- Two of these brace an upright plate against the foot it stands on, behind a gantry's beam.
- Datum: the corner where the upright's rear face meets the foot's top.
- The upright is 120 mm high. M5 screws come through it at heights 32 and 91, reaching 9.5 mm past its rear face.
- The foot continues 33 mm to the rear. One M5 screw rises through it 17 mm behind the corner, reaching 9.5 mm above its top.
- All three screws lie in one vertical plane. Washers of the beam's screws begin 10 mm to one side of that plane; the foot's edge is 14 mm to the other.
- Together, two parts resist 200 N·m that tips the upright forward about its front lower edge, 12 mm ahead of the corner.
- Metal dust. 400 a year.

Forward tipping tries to lift the part off the foot. The rear screw is 12 + 17 = 29 mm from the tipping edge. If the two ribs took everything, each screw would carry 200 / 0.029 / 2 = 3.4 kN. On M5's 14.2 mm² that is 240 MPa, which a class 8.8 screw bears.

The screws enter edges, so the part needs thickness around M5. A 12 mm plate leaves 3.5 mm each side of the thread and clears the washers by 4 mm.

The outline uses the foot's full 33 mm and tapers to 10 mm at a height of 118 mm, since the bending moment falls toward the top. A 4 mm toe avoids a knife edge.

At the upper screw the plate is only 15 mm deep, so the tapping drill runs out through the slope. The other two threads are blind, 12 mm deep. It is milled from 6061-T6, then tapped in its edges.

The model, in CadQuery:

```python
"""Bracket rib.

The origin is the datum corner, on one side face of the plate; x runs to the rear, y up and z through the thickness.
"""

import cadquery as cq

PITCH = {3: 0.5, 4: 0.7, 5: 0.8, 6: 1}
TAP_DRILL = {3: 2.5, 4: 3.3, 5: 4.2, 6: 5}
RUN_OUT = 3  # pitches of tap drill under a blind thread
STOCK_T = 12
FOOT_REAR = 95
UPRIGHT_AT = 50  # the upright's front face, from the same zero as FOOT_REAR
BRACKET_THREAD = 12
RIB_H = 118
RIB_TOP = 10
RIB_TOE = 4
RIB_BOLTS_Z, RIB_FOOT_BOLT = (32, 91), 17
RIB_L = FOOT_REAR - UPRIGHT_AT - STOCK_T


def drilled(plane, point, d, depth):
    return cq.Workplane(plane, origin=point).circle(d / 2).extrude(depth)


def tapped(plane, point, size, depth):
    return drilled(plane, point, size, depth).union(
        drilled(plane, point, TAP_DRILL[size], depth + RUN_OUT * PITCH[size])
    )


RIB_OUTLINE = [(0, 0), (RIB_L, 0), (RIB_L, RIB_TOE), (RIB_TOP, RIB_H), (0, RIB_H)]

lower_bolt = (0, RIB_BOLTS_Z[0], STOCK_T / 2)
upper_bolt = (0, RIB_BOLTS_Z[1], STOCK_T / 2)
foot_bolt = (RIB_FOOT_BOLT, 0, STOCK_T / 2)

rib = (
    cq.Workplane("XY")
    .polyline(RIB_OUTLINE)
    .close()
    .extrude(STOCK_T)
    .cut(tapped("YZ", lower_bolt, 5, BRACKET_THREAD))
    # its drill comes out through the slope
    .cut(drilled("YZ", upper_bolt, 5, BRACKET_THREAD))
    .cut(drilled("YZ", upper_bolt, TAP_DRILL[5], RIB_L))
    .cut(tapped("ZX", foot_bolt, 5, BRACKET_THREAD))
)

result = rib
```
